Six times a year a rover needs a housing that holds its depth camera above the ground and hides the cable. From the middle of the foot's rear edge, the centre of the camera's front is 53 mm forward and 56.5 mm up, looking 29° down; the camera is 90 × 25 × 25 mm, gives off 3.5 W, has M3 threads 45 mm apart behind and a plug in one end, and carries an 85 × 40 × 3 mm heat sink on its back with 12 mm fins. The foot stands between cheeks 38.6 mm apart on M3 screws at ±13.75 mm, 9 mm forward, and the cable leaves backward through a 17 × 9.5 mm port 10 mm up. A separate 2.4 mm front plate closes the housing, whose upper front edge must take a 50 N knock.

Hood and neck are one PETG print, made back down with the open face upward, so the hood needs no support. The neck is 38 × 23 mm and hollow. Its cable way has a 45° gable, which also prints unsupported, and is open behind so that the plug can turn into the port.

The walls are 2.4 mm, but the knock has to travel from the face to a much narrower neck. The sloping floor is therefore a 7 mm beam out to the side walls. I estimate 27 MPa at the hood's lip and 3.5 mm of movement at the face, both to be tested.

Two 10 mm posts reach between the fins and clamp heat sink and camera together. Air enters by eight 4 × 24 mm slots in the underside, passes the fins and leaves by two rows of slots in the back. A relief in each side wall makes room for the camera's plug.

The model, in FreeCAD:

```python
"""Head shell. Hood and neck in one; it prints on its back, y = 0."""

import math
import FreeCAD as App
import Part
from FreeCAD import Vector

M2_CLEAR = 2.4
M3_CLEAR = 3.4
M2_INSERT = (3, 4)
M3_INSERT = (4, 5)
INSERT_HOLE_DEPTH = 7
LEAD_IN = 0.4
NECK_SCREWS = (27.5, -9)  # apart, from the neck's back; they go up into the foot from below
PORT = (17, 9.5)
PORT_Z = 10
NECK_W, NECK_L, NECK_H = 38, 23, 41
HEAD_W, SHOULDER_Z, CROWN_Z = 107, 93.5, 105.5
CROWN_FOOT, CROWN_W, HEAD_EDGE = 63, 56, 1.5
HEAD_WALL, HEAD_TILT = 2.4, 29
CAMERA_AT = Vector(0, -53, 56.5)
FACE_H, FACE_SHOULDER, FACE_T = 64, 19, 2.4
FACE_SCREWS = [(side * 49.5, up) for up in (15, -28) for side in (-1, 1)]
FACE_SPARES = [(side * 25, 28) for side in (-1, 1)]
FACE_BOSS_D = 7
CHANNEL_L = 20.5  # cable way in the neck
LOUVRE_W, LOUVRE_PITCH = 4, 6.5
OUTLETS = [(13, 67.5), (5, 90.5)]  # rows in the back: how many, how high
OUTLET_L = 19
INLETS, INLET_L, INLET_AT = 4, 24, (32.5, -16)  # in the underside, on each side of the neck
BEAM_T, BEAM_END, BEAM_RAMP = 7, -14, 40  # the sloping floor is a beam from the neck to the side walls: thickness, where it ends, the angle of that end
THROAT_BLEND = 8  # between the level and the sloping underside
POST_D, POST_FLOOR, POST_BORE = 10, 6, 6.4
PLUG_WAY = (14, 30, 1.2)  # in each side wall, for the camera's plug: width, length, depth
X_AXIS = Vector(1, 0, 0)
FACE = App.Placement(CAMERA_AT, App.Rotation(X_AXIS, 90 + HEAD_TILT))  # x across, y up the face, z out of it
CAMERA = (90, 25, 25)
CAMERA_SCREWS = 45
SINK = (85, 40, 3)


def on_face(shape):
    """A shape drawn in the face's frame, put in its place."""
    return shape.transformed(FACE.toMatrix())


def drill(d, depth, mouth=LEAD_IN):
    """A hole down from z = 0 with a lead-in at its mouth, as a solid to take away."""
    hole = Part.makeCylinder(d / 2, depth, Vector(0, 0, -depth))
    return hole.fuse(Part.makeCone(d / 2, d / 2 + mouth, mouth, Vector(0, 0, -mouth))).removeSplitter()


def lengthwise(shape, length):
    """The edges of a bar that run along it."""
    return [e for e in shape.Edges if abs(e.Length - length) < 1e-5]


def stepped_outline(bottom, shoulder, crown, inset=0.0):
    """The head's section: two shoulders and a raised crown."""
    half = [(HEAD_W / 2 - inset, bottom + inset), (HEAD_W / 2 - inset, shoulder - inset), (CROWN_FOOT / 2 - 0.8 * inset, shoulder - inset), (CROWN_W / 2 - 0.8 * inset, crown - inset)]
    points = [Vector(x, y, 0) for x, y in half + [(-x, y) for x, y in reversed(half)]]
    return Part.Face(Part.makePolygon(points + points[:1]))


def hood(inset=0.0):
    """The head's outside, or with an inset the room in it: a level rear part and a front part square to the face."""
    depth, chin = -2 * CAMERA_AT.y, FACE.multVec(Vector(0, inset - FACE_H / 2, 0))
    out = FACE.Rotation.multVec(Vector(0, 0, 1))
    throat = chin + out * ((NECK_H + inset - chin.z) / out.z)

    rear = stepped_outline(0, SHOULDER_Z, CROWN_Z, inset).extrude(Vector(0, 0, depth))
    front = stepped_outline(-FACE_H, FACE_SHOULDER, FACE_H / 2, inset).extrude(Vector(0, 0, -depth))
    if not inset:
        rear = rear.makeFillet(HEAD_EDGE, lengthwise(rear, depth))
        front = front.makeFillet(HEAD_EDGE, lengthwise(front, depth))
    rear = rear.transformed(App.Placement(Vector(0, -inset, 0), App.Rotation(X_AXIS, 90)).toMatrix())
    front = on_face(front.translated(Vector(0, 0, -FACE_T)))
    body = rear.common(front).removeSplitter()

    # the underside slopes up from the chin, and is level behind the throat
    points = [Vector(-HEAD_W, y, z) for y, z in [(chin.y, 0), (1, 0), (1, throat.z), (throat.y, throat.z), (chin.y, chin.z)]]
    under = Part.Face(Part.makePolygon(points + points[:1])).extrude(Vector(2 * HEAD_W, 0, 0))
    under = under.makeFillet(THROAT_BLEND + inset, [e for e in under.Edges if (e.CenterOfMass - throat).Length < 1e-4])
    body = body.cut(under).removeSplitter()
    if not inset:
        body = body.makeFillet(HEAD_EDGE, [e for e in body.Edges if abs(abs(e.CenterOfMass.x) - HEAD_W / 2) < 1e-4 and e.CenterOfMass.z < NECK_H + 1])
    return body


def louvre(length, depth):
    """A slot along y, from z = 0 up, as a solid to take away."""
    r = LOUVRE_W / 2
    end = length / 2 - r
    edges = [
        Part.LineSegment(Vector(r, -end, 0), Vector(r, end, 0)),
        Part.Arc(Vector(r, end, 0), Vector(0, end + r, 0), Vector(-r, end, 0)),
        Part.LineSegment(Vector(-r, end, 0), Vector(-r, -end, 0)),
        Part.Arc(Vector(-r, -end, 0), Vector(0, -end - r, 0), Vector(r, -end, 0)),
    ]
    return Part.Face(Part.Wire([e.toShape() for e in edges])).extrude(Vector(0, 0, depth))


def louvre_row(count):
    return [(i - (count - 1) / 2) * LOUVRE_PITCH for i in range(count)]


def neck_insert_places():
    return [App.Placement(Vector(i * NECK_SCREWS[0] / 2, NECK_SCREWS[1], 0), App.Rotation(X_AXIS, 180)) for i in (-1, 1)]


outside, depth, seat = hood(), -2 * CAMERA_AT.y, -CAMERA[2] - SINK[2]

beam = on_face(Part.makeBox(HEAD_W, 2 * BEAM_T, depth, Vector(-HEAD_W / 2, -BEAM_T - FACE_H / 2, -depth)))
beyond = Part.makeBox(4 * depth, 4 * depth, 2 * depth, Vector(-2 * depth, -2 * depth, 0))
ramp = App.Placement(Vector(0, BEAM_END, NECK_H + HEAD_WALL), App.Rotation(X_AXIS, -BEAM_RAMP))
beam = beam.cut(beyond.transformed(ramp.toMatrix()))

# the room, less the beam and the columns for the faceplate's and the camera's screws
inside = hood(HEAD_WALL).cut(beam).removeSplitter()
columns = []
for at in FACE_SCREWS + FACE_SPARES:
    x, y = [v + math.copysign(FACE_BOSS_D / 2, v) for v in at]
    column = Part.makeBox(2 * FACE_BOSS_D, 2 * FACE_BOSS_D, depth, Vector(x - FACE_BOSS_D, y - FACE_BOSS_D, -depth))
    columns.append(on_face(column.makeFillet(FACE_BOSS_D / 2, lengthwise(column, depth))))
inside = inside.cut(columns).removeSplitter()
posts = [on_face(Part.makeCylinder(POST_D / 2, depth, Vector(side * CAMERA_SCREWS / 2, 0, seat - depth))) for side in (-1, 1)]
inside = inside.cut(posts).removeSplitter()

neck = Part.makeBox(NECK_W, NECK_L, NECK_H + 8, Vector(-NECK_W / 2, -NECK_L, 0))
neck = neck.makeChamfer(LEAD_IN, [e for e in neck.Edges if e.CenterOfMass.z < 1e-5])
head = outside.fuse(neck).removeSplitter()
head = head.cut(inside).removeSplitter()

# gabled cable way, open behind so that the plug can turn into the port
w, port_bottom = PORT[0] / 2, PORT_Z - PORT[1] / 2
points = [Vector(x, y, port_bottom) for x, y in [(w, -HEAD_WALL), (-w, -HEAD_WALL), (-w, w - CHANNEL_L), (0, -CHANNEL_L), (w, w - CHANNEL_L)]]
head = head.cut(Part.Face(Part.makePolygon(points + points[:1])).extrude(Vector(0, 0, NECK_H + 4)))
head = head.cut(Part.makeBox(PORT[0], 2 * HEAD_WALL, NECK_H - port_bottom, Vector(-w, -HEAD_WALL, port_bottom)))

for side in (-1, 1):
    corner = Vector(side * (HEAD_W / 2 - HEAD_WALL) - PLUG_WAY[2], -PLUG_WAY[0] / 2, -PLUG_WAY[1])
    head = head.cut(on_face(Part.makeBox(2 * PLUG_WAY[2], PLUG_WAY[0], PLUG_WAY[1], corner)))
head = head.removeSplitter()

# air rises from the underside, through the heat sink's fins and out at the back
louvres = []
for count, z in OUTLETS:
    for x in louvre_row(count):
        place = App.Placement(Vector(x, 0, z), App.Rotation(X_AXIS, 90))
        louvres.append(louvre(OUTLET_L, HEAD_WALL).transformed(place.toMatrix()))
for side in (-1, 1):
    for x in louvre_row(INLETS):
        louvres.append(louvre(INLET_L, NECK_H + BEAM_T).translated(Vector(side * INLET_AT[0] + x, INLET_AT[1], 0)))
head = head.cut(louvres).removeSplitter()

holes = [drill(M3_INSERT[0], INSERT_HOLE_DEPTH, 0.3).transformed(place.toMatrix()) for place in neck_insert_places()]
for x, y in FACE_SCREWS:
    holes.append(on_face(drill(M2_INSERT[0], M2_INSERT[1] + 1, 0.3).translated(Vector(x, y, -FACE_T))))
for x, y in FACE_SPARES:
    holes.append(on_face(Part.makeCylinder(M2_CLEAR / 2, INSERT_HOLE_DEPTH, Vector(x, y, -FACE_T - INSERT_HOLE_DEPTH))))
head = head.cut(holes)
for side in (-1, 1):
    x = side * CAMERA_SCREWS / 2
    head = head.cut(on_face(Part.makeCylinder(M3_CLEAR / 2, POST_FLOOR, Vector(x, 0, seat - POST_FLOOR))))
    head = head.cut(on_face(Part.makeCylinder(POST_BORE / 2, depth, Vector(x, 0, seat - POST_FLOOR - depth))))

result = head.removeSplitter()
Part.show(result)
```
